Under each motor pod of a quadcopter, a light must be seen from below and from the pod's outer end, through a window that can't fall out. Heights are from the inside of the pod's 1.2 mm floor, on the motor's axis: the floor has a 12.2 mm round opening that runs on, past corners rounded to a 3.9 mm radius, as a 3.6 mm slot through the pod's outer end, 10.5 mm from the axis, and up to 5.75 mm, where it has narrowed to 3.4 mm; a 16 mm light board lies 1 mm above the floor with its lamp facing down, on two 1.2 mm pegs 6.5 mm to either side that reach to 0.2 mm above the floor. The window goes onto the board from below before the floor is fitted, and 200,000 are needed a year.

To pass light and take knocks, the window is clear polycarbonate, injection moulded and parted under its flange.

The flange is 14.4 mm across and 1 mm thick. It fills the gap between floor and light board, so it is trapped and can't drop through the 12.2 mm opening. Two notches in it clear the board's pegs.

Below the flange a 12 mm round body goes through the floor and stands 0.8 mm proud. It is hollowed from above to a 1.2 mm face, which makes room for the lamp and keeps the round body's wall even.

A fin 3.4 mm wide follows the slot to the pod's end and rises to 5.7 mm. It reaches 11.5 mm from the axis, 1 mm beyond the pod, so the light also shows from the side. Its lower outer corner is rounded. Its root is solid, 3.4 mm wide and 3 mm thick, so it cools last and can sink or hold a bubble. The gate sits on the flange's hidden edge, in the corner beside the fin, to pack this root directly; the first mouldings must show that the fin comes out clear.

Without draft, the sides of the flange and its notches, and of body and fin below it, could scuff as they leave the mould. They lean 1° away from the parting, which takes at most 0.04 mm off a side.

CAD program (FreeCAD, mm):

```python
"""Light lens. z = 0 is the underside of the flange, which lies on the pod's floor."""

import math
import FreeCAD as App
import Part
from FreeCAD import Vector

WALL = 1.2
DRAFT = 1
ARM_BOTTOM_Z = 18.1
LENS_Z, LENS_D, LENS_FLANGE_D, LENS_FLANGE_H = 17.3, 12, 14.4, 1
FIN_W, FIN_REACH, FIN_T, FIN_Z = 3.4, 11.5, 2.2, 25
POD_FLOOR_Z = ARM_BOTTOM_Z + WALL
PEG_Y = 6.5
PEG_HOLE_D = 1.4


def post(x, y, d, tip_z, root_z, draft=DRAFT):
    """An upright boss or core pin, d across at its tip and wider at its root."""
    height = abs(root_z - tip_z)
    return Part.makeCone(d / 2, d / 2 + height * math.tan(math.radians(draft)), height,
                         Vector(x, y, tip_z), Vector(0, 0, root_z - tip_z))


def lens_plan(grow=0.0, z=0.0):
    """The window under a pod, which narrows into the fin at the pod's tip."""
    r, w, tip = LENS_D / 2 + grow, FIN_W / 2 + grow, FIN_REACH + grow
    fillet = 4 - grow
    # centre of the fillet between the circle and the fin's side
    cy = w + fillet
    cx = math.sqrt((r + fillet) ** 2 - cy ** 2)
    angle = math.atan2(cy, cx)
    middle = (angle + 2.5 * math.pi) / 2
    on_circle = (r * math.cos(angle), r * math.sin(angle))
    on_fillet = (cx + fillet * math.cos(middle), cy + fillet * math.sin(middle))

    def upper(p):
        return Vector(p[0], p[1], z)

    def lower(p):
        return Vector(p[0], -p[1], z)

    return Part.Wire([
        Part.Arc(upper(on_circle), Vector(-r, 0, z), lower(on_circle)).toShape(),
        Part.Arc(lower(on_circle), lower(on_fillet), lower((cx, w))).toShape(),
        Part.LineSegment(lower((cx, w)), lower((tip, w))).toShape(),
        Part.LineSegment(lower((tip, w)), upper((tip, w))).toShape(),
        Part.LineSegment(upper((tip, w)), upper((cx, w))).toShape(),
        Part.Arc(upper((cx, w)), upper(on_fillet), upper(on_circle)).toShape(),
    ])


def drafted_block(x_min, x_max, width, height):
    """A block on z = 0 whose four sides lean inwards."""
    wires = []
    for z in (0, height):
        inset = z * math.tan(math.radians(DRAFT))
        x1, x2, y = x_min + inset, x_max - inset, width / 2 - inset
        wires.append(Part.makePolygon([Vector(x1, -y, z), Vector(x2, -y, z),
                                       Vector(x2, y, z), Vector(x1, y, z), Vector(x1, -y, z)]))
    return Part.makeLoft(wires, True, True)


def notch_plan(d, side, z):
    """A round-ended notch, d across, open towards the flange's rim."""
    r, y, end = d / 2, side * PEG_Y, side * (LENS_FLANGE_D / 2 + 1)
    a, b = Vector(-r, y, z), Vector(r, y, z)
    c, e = Vector(r, end, z), Vector(-r, end, z)
    return Part.Wire([
        Part.Arc(a, Vector(0, y - side * r, z), b).toShape(),
        Part.LineSegment(b, c).toShape(),
        Part.LineSegment(c, e).toShape(),
        Part.LineSegment(e, a).toShape(),
    ])


below, above = POD_FLOOR_Z - LENS_Z, FIN_Z - POD_FLOOR_Z
lean = LENS_FLANGE_H * math.tan(math.radians(DRAFT))  # what the draft takes off each side of the flange
notch_d = PEG_HOLE_D + 2 * lean  # at the flange's top

# all sides lean away from the parting at z = 0
part = Part.makeLoft([lens_plan(), lens_plan(-below * math.tan(math.radians(DRAFT)), -below)], True, True)
bottom_edges = [e for e in part.Edges if abs(e.CenterOfMass.z + below) < 1e-4]
part = part.makeFillet(below - 0.2, [max(bottom_edges, key=lambda e: e.CenterOfMass.x)])

flange = Part.makeCone(LENS_FLANGE_D / 2, LENS_FLANGE_D / 2 - lean, LENS_FLANGE_H)
joint = drafted_block(0, FIN_REACH - 1, FIN_W, LENS_FLANGE_H)  # joins flange and fin
fin = drafted_block(FIN_REACH - FIN_T, FIN_REACH, FIN_W, above)
part = part.multiFuse([flange, joint, fin]).removeSplitter()
top_edges = [e for e in part.Edges if abs(e.CenterOfMass.z - above) < 1e-4]
part = part.makeFillet(0.8, [max(top_edges, key=lambda e: e.CenterOfMass.x)])

part = part.cut(post(0, 0, LENS_D - 2 * WALL, WALL - below, LENS_FLANGE_H))
for side in (-1, 1):  # notches for the light board's pegs
    part = part.cut(Part.makeLoft([notch_plan(PEG_HOLE_D, side, 0),
                                   notch_plan(notch_d, side, LENS_FLANGE_H)], True, True))

result = part.removeSplitter()
Part.show(result)
```
